Between a switch's door bushing and its contact block sits this housing, which guides two opposed spring sliders and stops a two-pointed star on a 10 mm shaft at both ends of a 114° swing; 100,000 a year, flame-retardant, in a 42 mm wide block. Distances are from its rear joint face: the sliders are 14.2 mm wide and 11.7 mm deep, centred 6 mm forward, and their springs press outward with up to 62 N at 19.4 mm from the axis; a 20 mm spigot ends 13.7 mm forward, with notches 4.2 and 6.2 mm wide and 3 mm deep at top and bottom. Behind, the block offers four mortises, 4.8 x 7 mm, centred 13.8 mm sideways and 11 mm up and down, and four snap bars 6.75 mm sideways, whose inner edges are 14.5 mm up and down and whose catching faces are 12 mm back; a wire may pull the block up or down with 80 N. In front a cover is held by three 2.2 mm screws from behind, in 4.8 mm bosses that end 8.5 mm forward, 16.8 mm sideways and 11 mm up or down: seen from the front, at both lower corners and the upper right. Between cover and housing slides a latch 5.5 mm thick, its rear face 17.5 mm forward; its 10 mm wide tab points left and 15° up, and its spring lies opposite in a pocket open to the rear.

The housing has to take spring force sideways and wire pull across the joint, and still snap together. I mould it in flame-retardant glass-filled nylon, open at the back so the mechanism drops in.

- **Slider channel:** 14.7 mm wide, straight across, with 1.5 mm end walls for the springs. Two buffers in it are cut to the star's outline at both ends of its swing, so the star lands on faces and not on corners.
- **Tenons:** four, 2.2 x 6.8 mm and 2.5 mm long, take the 80 N. Over about 60 mm² that is 1.3 MPa in shear, and the hooks are spared the shear.
- **Hooks:** four arms, 2 mm thick, catch 12.1 mm back. Passing the bars bends them 0.6 mm, a strain of about 1.2%. Two slides free their barbs.
- **Socket:** a 20.4 mm bore with keys 4 and 6 mm wide, chamfered at the tips, so the block goes on one way only.
- **Shaft bore:** 10.4 mm.

CAD program (CadQuery, mm):

```python
"""Mechanism housing. z = 0 is the rear joint face; z runs rearward and y down, so the top is at -y."""

import cadquery as cq
from math import radians, tan

DRAFT = 0.5
LEAN = tan(radians(DRAFT))
PLAY = 0.2  # a side, between mouldings that run on each other
FIT = 0.1  # a side, between mouldings that nest
WALL = 1.5
RIB = 1.2
CORNER_R = 1.2
THREAD_D = 22
SPIGOT_D = 20
TOP_KEY_W, BOTTOM_KEY_W, SPIGOT_KEY_H = 4, 6, 2.8  # unequal, so that the block goes on one way only
BLOCK_W = 42
HOUSING_H, HOUSING_Z = 30.4, -13.5
COVER_H = 28
COVER_Z = -15.2
DRUM_R = 19.5
COVER_SCREWS, SOCKET_R = ((-16.8, 11), (16.8, 11), (16.8, -11)), COVER_H / 2 - RIB - PLAY
BOSS_D = 4.8
BOSS_END = -8.5
COVER_SCREW_D = 2.2
LATCH_ANGLE = 195
LATCH_W = 10
LATCH_Z = -23
LATCH_T = 5.5
LATCH_STOP = 16.6
LATCH_REST_R = 18.3
THROW, LOST = 90, 24  # degrees: the hand's turn, and how much further the springs throw the shaft
SWING = THROW + LOST  # of the shaft and its star, which go over centre half way
KEY_D = 10
LOBE_PITCH_R = 7.2
LOBE_WAIST = 2.6
LOBE_R = 1
BUFFER_W = 6.4
BUFFER_Y = 5.8
SLIDER_W = 14.2
HOOK_W, HOOK_T, HOOK_L, HOOK_PLAY, HOOK_HEAD, BARB = 2.8, 2, 12, 0.1, 2.3, 0.7
MORTISE_X, MORTISE_Y, MORTISE_W, MORTISE_H, TENON_W, TENON_L = 13.8, 11, 4.8, 7, 2.2, 2.5
PITCH = 13.5
HOUSING_HOOK_Y = 14.3
POCKET_Z = HOUSING_Z + WALL


def level(z):
    return cq.Workplane("XY", origin=(0, 0, z))


def turned(body, angle):
    """Turns a body about the switch's axis."""
    return body.rotate((0, 0, 0), (0, 0, 1), angle)


def halves(points):
    """An outline from its right half."""
    return [*points, *((-u, v) for u, v in reversed(points))]


def ribs(width, height, places):
    """Ribs on the pocket's floor, of this size at their top, z = 0."""
    spread = -2 * POCKET_Z * LEAN
    return (
        level(POCKET_Z)
        .pushPoints(places)
        .rect(width + spread, height + spread)
        .extrude(-POCKET_Z, taper=DRAFT)
    )


def star(turn, play=0):
    """Room for the detent star, turned so far from OFF."""
    body = (
        level(0)
        .polyline([(LOBE_PITCH_R, 0), (0, LOBE_WAIST), (-LOBE_PITCH_R, 0), (0, -LOBE_WAIST)])
        .close()
        .offset2D(LOBE_R + play)
        .extrude(POCKET_Z, taper=DRAFT)
    )
    return turned(body, turn - SWING / 2)


def hook():
    """A snap arm that stands on z = 0, its barb toward +y."""
    catch = HOOK_L + HOOK_PLAY
    neck, end = catch * LEAN, catch + HOOK_HEAD
    profile = (
        cq.Workplane("YZ")
        .polyline([
            (-HOOK_W, 0), (0, 0), (neck, catch), (neck + BARB, catch),
            (neck + BARB, catch + 0.6), (-0.3, end), (-HOOK_W, end),
        ])
        .close()
        .extrude(HOOK_W, both=True)
    )
    return level(0).rect(HOOK_W, 2 * HOOK_T).extrude(end, taper=DRAFT).intersect(profile)


inner = (BLOCK_W - 2 * WALL, HOUSING_H - 2 * WALL)
tenon_span = 2 * (MORTISE_X + FIT) - MORTISE_W + TENON_W
channel = SLIDER_W + 2.5 * PLAY
hook_places = [(x, y) for x in (-PITCH / 2, PITCH / 2) for y in (-HOUSING_HOOK_Y, HOUSING_HOOK_Y)]
tenon_places = [(x, y) for x in (-tenon_span / 2, tenon_span / 2) for y in (-MORTISE_Y, MORTISE_Y)]

housing = (
    level(0)
    .sketch()
    .rect(BLOCK_W, HOUSING_H)
    .vertices()
    .fillet(CORNER_R)
    .finalize()
    .extrude(HOUSING_Z, taper=DRAFT)
    .faces("<Z")
    .edges()
    .fillet(0.3)
)

# Slider channel with the star's buffers, screw sockets and the ribs under hooks and tenons
pocket = (
    level(0)
    .rect(*inner)
    .extrude(POCKET_Z, taper=DRAFT)
    .cut(ribs(BLOCK_W, channel + 2 * RIB, [(0, 0)]))
    .cut(ribs(BOSS_D + 2 * WALL, BOSS_D + 2 * WALL, COVER_SCREWS))
    .cut(ribs(HOOK_W, 2 * HOOK_T, hook_places))
    .cut(ribs(TENON_W + PLAY, MORTISE_H + RIB, tenon_places))
    .union(level(0).rect(inner[0], channel).extrude(POCKET_Z, taper=DRAFT))
    .cut(ribs(BUFFER_W, channel - 2 * BUFFER_Y, [(0, -channel / 2), (0, channel / 2)]))
    .union(star(0, FIT))
    .union(star(SWING, FIT))
)
housing = housing.cut(pocket)

# Tenons stand in the block's mortises and keep torque and shear off the hooks
tenons = (
    level(0)
    .pushPoints(tenon_places)
    .rect(TENON_W, MORTISE_H - 2 * FIT)
    .extrude(TENON_L)
    .edges("|Z")
    .fillet(0.9)
)
housing = (
    housing.union(tenons)
    .cut(level(0).pushPoints(COVER_SCREWS).circle(BOSS_D / 2 + PLAY).extrude(BOSS_END + WALL, taper=DRAFT))
    .cut(level(HOUSING_Z).pushPoints(COVER_SCREWS).circle(BOSS_D / 2 + FIT).extrude(BOSS_END - HOUSING_Z, taper=DRAFT))
    .cut(level(0).pushPoints(COVER_SCREWS).circle(COVER_SCREW_D / 2 + FIT).extrude(HOUSING_Z))
)

# Keyed socket for the bushing, a rest for the latch's tab and a rib over its spring
socket_h = LATCH_Z + LATCH_T + PLAY - HOUSING_Z
stop = LATCH_STOP - 2 * PLAY
latch_ribs = (
    level(HOUSING_Z)
    .moveTo(LATCH_REST_R, 0)
    .rect(WALL, LATCH_W)
    .moveTo(-stop / 2, 0)
    .rect(stop, WALL)
    .extrude(socket_h, taper=DRAFT)
)
latch_pad = (
    level(HOUSING_Z)
    .moveTo(LATCH_REST_R + DRUM_R / 2, 0)
    .rect(DRUM_R, LATCH_W + PLAY)
    .extrude(COVER_Z - HOUSING_Z)
)
housing = (
    housing.union(level(HOUSING_Z).circle(SOCKET_R).extrude(socket_h, taper=DRAFT))
    .union(turned(latch_ribs, LATCH_ANGLE))
    .union(
        turned(latch_pad, LATCH_ANGLE).intersect(
            level(0).rect(BLOCK_W - 4.5 * PLAY, HOUSING_H).extrude(LATCH_Z)
        )
    )
    .cut(level(LATCH_Z).circle(SPIGOT_D / 2 + PLAY).extrude(HOUSING_Z - LATCH_Z, taper=DRAFT))
)
for angle, key in ((0, TOP_KEY_W), (180, BOTTOM_KEY_W)):
    spigot_key = (
        cq.Workplane("XZ", origin=(0, -THREAD_D / 2, HOUSING_Z - SPIGOT_KEY_H))
        .polyline(halves([(key / 2 - 0.4, 0), (key / 2, 0.4), (key / 2, SPIGOT_KEY_H)]))
        .close()
        .extrude(-3.5)
    )
    housing = housing.union(turned(spigot_key, angle))
housing = housing.cut(level(0).circle(KEY_D / 2 + PLAY).extrude(LATCH_Z))

for x in (-PITCH / 2, PITCH / 2):
    arm = hook().translate((x, HOUSING_HOOK_Y, 0))
    housing = housing.union(arm).union(turned(arm, 180))

result = housing
```
